Three identical gears share one pinion in a reducer, each on its own crankshaft 33.75 mm from the pinion's axis; the pinion has 13 teeth of module 1.25 at 20 degrees with a profile shift of +0.35, and the three gear axes are 58.5 mm apart. With the gear's rear face as datum, its shaft has a 17-tooth spline of module 0.6, shifted +0.3 and 11.76 mm over the tips, with one tooth missing to fix the angle, from 0 to 7 mm; a bearing ring 16 mm across must stop the gear at 12.3 mm, and a wall stands at 8.5 mm with an 18.8 mm opening through its retaining ring. It carries 4 N m and 17 N m at a stop, must have no play on the shaft and about 0.06 mm in the mesh, and 36,000 are wanted a year.

The centre distance sets a tooth sum of 2 × 33.75/1.25 = 54, which leaves 41 teeth here. A shift of -0.35 balances the pinion's. The tip circle is then 52.9 mm, so neighbouring gears clear each other by 5.6 mm. Each tooth is thinned by 0.03 mm, half of the mesh play.

The toothed part is 7 mm wide and passes the wall with 1.5 mm to spare. A 16 mm hub, 5.3 mm long, reaches through the retaining ring and stops on the bearing.

The broached spline is 0.01 mm tight on the tooth thickness, which removes play. One gap is left full where the shaft lacks its tooth, and a gear tooth lies in line with it, so all gears mesh alike. A conical mouth leads the spline in.

The gear is 16MnCr5, forged, broached, hobbed and carburised for hard flanks. The end faces are ground afterwards.

The part in FreeCAD (millimetres):

```python
"""Spur gear."""

import FreeCAD as App
import Part
from FreeCAD import Vector
from math import acos, cos, degrees, pi, radians, sin, sqrt, tan

MODULE = 1.25
GEAR_TEETH = 41
PRESSURE_ANGLE, SHIFT, BACKLASH = 20, 0.35, 0.03  # the backlash comes off each wheel
GEAR_TIP_D = MODULE * (GEAR_TEETH + 2 - 2 * SHIFT)
CHAMFER, EDGE_BREAK, ROOT_R = 0.5, 0.3, 0.4
SPLINE_PRESS = 0.01  # on the tooth thickness
SPLINE_MODULE = 0.6
SPLINE_TEETH = 17
SPLINE_SHIFT = 0.3
SPLINE_BORE_D, SPLINE_GAP_D, SPLINE_MOUTH_D = 9.7, 12, 12.4  # in the gear
GEAR_W, GEAR_HUB_D, GEAR_HUB_H = 7, 16, 5.3


def polar(radius, angle):
    return Vector(radius * cos(radians(angle)), radius * sin(radians(angle)), 0)


def flank_angle(radius, module, teeth, shift=0, backlash=0):
    """Half the angle that an involute tooth takes up at a radius."""
    alpha, pitch_r = radians(PRESSURE_ANGLE), module * teeth / 2
    thickness = module * (pi / 2 + 2 * shift * tan(alpha)) - backlash
    roll = acos(min(1, pitch_r * cos(alpha) / radius))
    return degrees(thickness / 2 / pitch_r + tan(alpha) - alpha - tan(roll) + roll)


def tooth_gaps(module, teeth, shift, backlash, tip_d, width):
    """All that lies round involute teeth that are hobbed in a blank of tip_d, the first on +X."""
    over_tip_r, root_r = tip_d / 2 + module / 10, module * (teeth / 2 + shift - 1.25)
    start_r = max(root_r, module * teeth / 2 * cos(radians(PRESSURE_ANGLE)))
    radii = [start_r + (over_tip_r - start_r) * (k / 5) ** 1.5 for k in range(6)]
    flank = [(r, flank_angle(r, module, teeth, shift, backlash)) for r in radii]
    foot, pitch = flank[0][1], 360 / teeth

    rising, falling = Part.BSplineCurve(), Part.BSplineCurve()
    rising.interpolate([polar(r, -a) for r, a in flank])
    falling.interpolate([polar(r, a) for r, a in flank[::-1]])
    tip = Part.Arc(polar(over_tip_r, -flank[-1][1]), polar(over_tip_r, 0), polar(over_tip_r, flank[-1][1]))
    root = Part.Arc(polar(root_r, foot), polar(root_r, pitch / 2), polar(root_r, pitch - foot))
    curves = [rising, tip, falling]
    if start_r > root_r:
        curves = ([Part.LineSegment(polar(root_r, -foot), polar(start_r, -foot))] + curves
                  + [Part.LineSegment(polar(start_r, foot), polar(root_r, foot))])
    tooth = [curve.toShape() for curve in curves + [root]]

    outline = Part.Wire([edge.rotated(Vector(0, 0, 0), Vector(0, 0, 1), k * pitch)
                         for k in range(teeth) for edge in tooth])
    wheel = Part.Face(outline).extrude(Vector(0, 0, width))
    return Part.makeCylinder(over_tip_r + module, width).cut(wheel)


def spline_hole_corners():
    """The broached spline of a spur gear. The gap in line with its first tooth is left full, so it fits its crank one way only."""
    radii = [(SPLINE_BORE_D + (SPLINE_GAP_D - SPLINE_BORE_D) * k / 5) / 2 for k in range(6)]
    flank = [(r, flank_angle(r, SPLINE_MODULE, SPLINE_TEETH, SPLINE_SHIFT, SPLINE_PRESS)) for r in radii]
    gap = [(r, -a) for r, a in flank] + flank[::-1]
    return [polar(r, 360 * k / SPLINE_TEETH + a) for k in range(1, SPLINE_TEETH) for r, a in gap]


# Its teeth and the pinion's are finish-hobbed before carburising instead of honed after it
height = GEAR_W + GEAR_HUB_H
tip_r, hub_r, mouth_r = GEAR_TIP_D / 2, GEAR_HUB_D / 2, SPLINE_MOUTH_D / 2

# The hub stops on the bearing cone; its mouth leads the spline in
root_start = Vector(hub_r + ROOT_R, 0, GEAR_W)
root_end = Vector(hub_r, 0, GEAR_W + ROOT_R)
root_mid = Vector(hub_r + ROOT_R * (1 - sqrt(0.5)), 0, GEAR_W + ROOT_R * (1 - sqrt(0.5)))
section = Part.Wire([
    Part.makePolygon([
        root_end,
        Vector(hub_r, 0, height - EDGE_BREAK),
        Vector(hub_r - EDGE_BREAK, 0, height),
        Vector(mouth_r, 0, height),
        Vector(0, 0, height - mouth_r),
        Vector(0, 0, 0),
        Vector(tip_r - CHAMFER, 0, 0),
        Vector(tip_r, 0, CHAMFER),
        Vector(tip_r, 0, GEAR_W),
        root_start,
    ]),
    Part.Arc(root_start, root_mid, root_end).toShape(),
])
gear = Part.Face(section).revolve(Vector(0, 0, 0), Vector(0, 0, 1), 360)
gear = gear.cut(tooth_gaps(MODULE, GEAR_TEETH, -SHIFT, BACKLASH, GEAR_TIP_D, GEAR_W))

corners = spline_hole_corners()
spline_hole = Part.Face(Part.makePolygon(corners + corners[:1])).extrude(Vector(0, 0, height))
gear = gear.cut(spline_hole).removeSplitter()

result = gear
Part.show(result)
```
